The last piece of a robot arm, between the wrist's output and whatever tool the shop mounts. Heights run from the wrist's coupling face toward the tool.

- Tool face at 30.5 mm, to ISO 9409-1-50-4-M6: four M6 on 50 mm, 31.5 mm recess, 6 mm pin hole at 0°.
- Wrist: 68 mm pilot, 6 mm long; a bayonet with eight M3 hexagon screws on 78 mm, which stand ready in this part, pass the wrist's keyholes and after a 12° twist are drawn tight from the wrist's side; a radial M3 lock screw 4 mm from the face, which holds the twist.
- Earth: from the wrist, through bare coupling faces.
- Inside: a 52 mm round circuit board on 3 mm spacers, three M3 on 42 mm at 90°, 180° and 270°, with plugs on the wrist's side.
- An M8 × 1 signal socket, radial at 0°, centred at 9 mm.
- 10 kg tool; 56 N m, 74 N m in a brake stop.
- IP54, with spatter.
- 2,000 a year.

Two standard faces back to back, with a board between them, make a cup. I turn it from 6061-T6 from both sides and anodise it, with the coupling face masked: an anodised face would cut the flange off from the arm's earth.

The wrist's 68 mm bore simply runs on to a depth of 18 mm, which makes the board's pocket. Between pocket and recess 6.5 mm of floor remain. The M6 threads are 8.5 mm deep, and their drill points stop about 1 mm short of the pocket, so no dirt gets in past a tool screw.

The body is 89 mm across, which leaves a 10.5 mm wall for the M3 coupling threads and for the socket. The socket gets a milled flat to seal on. The lock screw goes on the opposite side, where it can't meet the socket. Toward the tool the body steps down to a 63 mm boss. A brake stop pulls hardest on the M6 screws when it tilts the tool along a diagonal: one screw, 50 mm from its opposite, then takes 74 / 0.05 = 1.5 kN.

CAD program (FreeCAD, mm):

```python
"""Tool flange. The coupling face lies on z = 0 and Z points into the wrist, so heights toward the tool are negative."""

import math

import FreeCAD as App
import Part
from FreeCAD import Vector

TOOL_REACH = 92.2
PITCH = {3: 0.5, 6: 1}
WASHER = {3: (7, 0.5)}  # ISO 10673 N, captive: outside, thickness
DRILL_POINT = 140
LEAD = 0.4  # lead-in chamfer of every seat
SERVICE_SCREW = 4  # from the coupling face to the radial screw that locks the bayonet's twist


class SMALL:
    """One size of joint module. Z runs from the output face to the cap, X out of the side port."""

    radius = 45
    centre = 61.7  # height of the port's axis
    port_bore = 68
    screw = 3  # coupling screws
    screws = 8
    circle = 78
    screw_length = 8
    lip = 2.5  # bright rim of the output flange
    flange_radius = radius - 0.5
    shank = screw_length - WASHER[screw][1]  # under the washer


TOOL_LENGTH = TOOL_REACH - SMALL.centre
TOOL_BOSS, TOOL_BOSS_HEIGHT, TOOL_CIRCLE, TOOL_RECESS, TOOL_RECESS_DEPTH, TOOL_PIN = 63, 6.5, 50, 31.5, 6, 6
TOOL_POCKET = 18
TOOL_BOARD_CIRCLE = 42
SOCKET_LEVEL = -9
SOCKET_FACE = 43.5
SOCKET_PAD = 12


def polar(radius, angle):
    return radius * math.cos(math.radians(angle)), radius * math.sin(math.radians(angle))


def bolt_circle(diameter, count, start=0.5):
    """Evenly spaced points; start is the first one's angle in pitches."""
    return [polar(diameter / 2, (k + start) * 360 / count) for k in range(count)]


def top_at(z):
    return App.Placement(Vector(0, 0, z), App.Rotation())


def underside_at(z):
    return App.Placement(Vector(0, 0, z), App.Rotation(Vector(1, 0, 0), 180))


def chamfered(outline):
    """Corners given as (r, z, c) are broken by c."""
    points = []
    for before, corner, after in zip(outline[-1:] + outline[:-1], outline, outline[1:] + outline[:1]):
        if len(corner) == 2:
            points.append(corner)
            continue
        for other in (before, after):
            share = corner[2] / math.dist(corner[:2], other[:2])
            points.append(tuple(a + (b - a) * share for a, b in zip(corner[:2], other[:2])))
    return points


def round_piece(outline):
    """The (r, z) outline of a round piece, revolved about Z."""
    points = [Vector(r, 0, z) for r, z in chamfered(outline)]
    face = Part.Face(Part.makePolygon(points + points[:1]))
    return face.revolve(Vector(0, 0, 0), Vector(0, 0, 1), 360)


def hole_shape(d, depth, kind, through):
    """A blind thread or reamed hole is drilled deeper than its depth."""
    if through or kind == "flat":
        return Part.makeCylinder(d / 2, depth, Vector(0, 0, 0), Vector(0, 0, -1))
    if kind == "tap":
        core, run_out = d - PITCH[d], 2 * PITCH[d]
    else:  # ream
        core, run_out = round(d - 0.2, 1), 1
    core_depth = depth + run_out
    point = core / 2 / math.tan(math.radians(DRILL_POINT / 2))
    return round_piece([(0, 0), (d / 2, 0), (d / 2, -depth), (core / 2, -depth),
                        (core / 2, -core_depth), (0, -core_depth - point)])


def holes(face, points, d, depth, kind, through=False):
    """Like holes in one face."""
    shape = hole_shape(d, depth, kind, through)
    return [shape.transformed((face * App.Placement(Vector(x, y, 0), App.Rotation())).toMatrix())
            for x, y in points]


def radial_seat(face, radius):
    """Where the head of the radial screw behind a coupling's face bears. It stands on the face's X axis."""
    return face * App.Placement(Vector(radius - 0.5, 0, -SERVICE_SCREW), App.Rotation(Vector(0, 1, 0), 90))


TOOL_OUTLINE = [(0, TOOL_RECESS_DEPTH - TOOL_LENGTH), (TOOL_RECESS / 2, TOOL_RECESS_DEPTH - TOOL_LENGTH), (TOOL_RECESS / 2, -TOOL_LENGTH, LEAD),
                (TOOL_BOSS / 2, -TOOL_LENGTH, 0.8), (TOOL_BOSS / 2, TOOL_BOSS_HEIGHT - TOOL_LENGTH),
                (SMALL.flange_radius, TOOL_BOSS_HEIGHT - TOOL_LENGTH, 2.5), (SMALL.flange_radius, 0, LEAD),
                (SMALL.port_bore / 2, 0, LEAD), (SMALL.port_bore / 2, -TOOL_POCKET), (0, -TOOL_POCKET)]
TOOL_BOARD_POINTS = bolt_circle(TOOL_BOARD_CIRCLE, 4, 0)[1:]
TOOL_COUPLING = App.Placement(Vector(0, 0, 0), App.Rotation(Vector(0, 0, 1), 180))  # its lock screw stands opposite the socket

coupling_threads = holes(TOOL_COUPLING, bolt_circle(SMALL.circle, SMALL.screws), SMALL.screw, SMALL.shank - SMALL.lip + 1.5, "tap")
seat = radial_seat(TOOL_COUPLING, SMALL.flange_radius)
radial_spot_face = holes(seat * top_at(4), [(0, 0)], 6, 4, "flat")
radial_thread = holes(seat, [(0, 0)], 3, SMALL.flange_radius - SMALL.port_bore / 2, "tap", True)
board_threads = holes(top_at(-TOOL_POCKET), TOOL_BOARD_POINTS, 3, 6.5, "tap")
tool_threads = holes(underside_at(-TOOL_LENGTH), bolt_circle(TOOL_CIRCLE, 4), 6, 8.5, "tap")
pin_hole = holes(underside_at(-TOOL_LENGTH), [(TOOL_CIRCLE / 2, 0)], TOOL_PIN, 6.5, "ream")
socket_side = App.Placement(Vector(SOCKET_FACE, 0, SOCKET_LEVEL), App.Rotation(Vector(0, 1, 0), 90))
socket_thread = holes(socket_side, [(0, 0)], 8, 10.5, "tap", True)
TOOL_HOLES = (coupling_threads + radial_spot_face + radial_thread + board_threads
              + tool_threads + pin_hole + socket_thread)

piece = round_piece(TOOL_OUTLINE)
# flat under the socket
piece = piece.cut(Part.makeBox(5, TOOL_BOSS, SOCKET_PAD, Vector(SOCKET_FACE, -TOOL_BOSS / 2, SOCKET_LEVEL - SOCKET_PAD / 2)))
for hole in TOOL_HOLES:
    piece = piece.cut(hole)

result = piece
Part.show(result)
```
